- Makes a prosthetic finger's middle joint bend along with its knuckle. Measure from the lower pin.
- Lower pin: 2.5 mm, fixed in the palm; the link turns on it.
- Upper pin: 2 mm, in the outer finger segment, 36.3 mm away; the link turns on it too.
- Two return springs, one on each side, hook on a 2 mm pin that this part carries 25.5 mm up. Each pulls with up to 4.5 N.
- Thrust: up to 170 N, when 20 N press on the fingertip.
- It runs in a tunnel 2.1 mm wide, with 2.7 mm of room all round the lower pin's centre.
- The knuckle's 3 mm pin, also fixed in the palm, crosses this tunnel 5 mm from the lower pin. Its centre is 3.46 mm off the line between the lower and upper pins when the finger is straight, and 3.14 mm when the finger gives 6° past straight.
- 480 a year; greased.

This is a strut between two pins, so a flat bar does it. It is laser-cut from 1.5 mm stainless 304, which leaves 0.3 mm a side in the tunnel, and the holes are reamed.

The bar is drawn 3.2 mm wide, which is too wide. It passes the knuckle's pin with 3.46 - 1.5 - 1.6 = 0.36 mm to spare when the finger is straight, but with only 3.14 - 1.5 - 1.6 = 0.04 mm at 6° past that. A laser-cut edge can be 0.1 mm out, so the link can rub on the pin there. `LINK_W` must come down to 2.8 mm, which leaves 0.24 mm.

Under thrust the bar as drawn would buckle across its thin side: π² × 193,000 × 0.9 / 36.3² = 1,300 N, more than seven times the load. At 2.8 mm it takes 1,140 N, still more than six times.

Round each hole it widens to 4.6 mm. At the spring pin's hole (4.6 - 1.98) × 1.5 = 3.9 mm² are left, so 170 N make 43 MPa. The eye's radius of 2.3 mm also passes the tunnel's end.

The end holes are 2.53 and 2.03 mm, 0.03 mm over their pins, so that they turn freely. The middle one is 0.02 mm under size: the springs' pin is pressed in and stays put. All three have a small lead-in on one face for the pins.

The model, in CadQuery:

```python
"""Coupling link."""

import math
import cadquery as cq

RUN = 0.03  # play of a dowel in a reamed bore, where it turns
PRESS = 0.02  # a pressed dowel's bore is reamed so much under size


def polar(r, angle):
    return r * math.cos(math.radians(angle)), r * math.sin(math.radians(angle))


def plus(a, b):
    return tuple(p + q for p, q in zip(a, b))


LINK_W = 3.2
LINK_EYE = 2.3
LINK_HOLE = 2.53
LINK_LEAD_IN = 0.25
FIRST_L = 37
COUPLER_PIN = 2
ANCHOR, COUPLER_ARM, COUPLER_T = (5, 215), (5.2, -55), 1.5
RETURN_EYE = 25.5
COUPLER_ENDS = polar(*ANCHOR), plus((0, FIRST_L), polar(*COUPLER_ARM))


def link(length, thickness, holes):
    """A flat bar from x = 0 to length, with holes (x, d)."""
    bar = (
        cq.Workplane("XY")
        .box(length, LINK_W, thickness, centered=(False, True, False))
        .pushPoints([(x, 0) for x, _ in holes])
        .circle(LINK_EYE)
        .extrude(thickness)
        .edges("|Z")
        .filter(lambda e: abs(abs(e.Center().y) - LINK_W / 2) < 0.01)
        .fillet(2)
    )
    for x, d in holes:
        bar = (
            bar.faces(">Z")
            .workplane(origin=(x, 0, thickness))
            .cskHole(d, d + 2 * LINK_LEAD_IN, 90)
        )
    return bar


COUPLING_LINK_L = math.dist(*COUPLER_ENDS)
COUPLING_LINK = COUPLING_LINK_L, COUPLER_T, [(0, LINK_HOLE), (RETURN_EYE, COUPLER_PIN - PRESS), (COUPLING_LINK_L, COUPLER_PIN + RUN)]

result = link(*COUPLING_LINK)
```
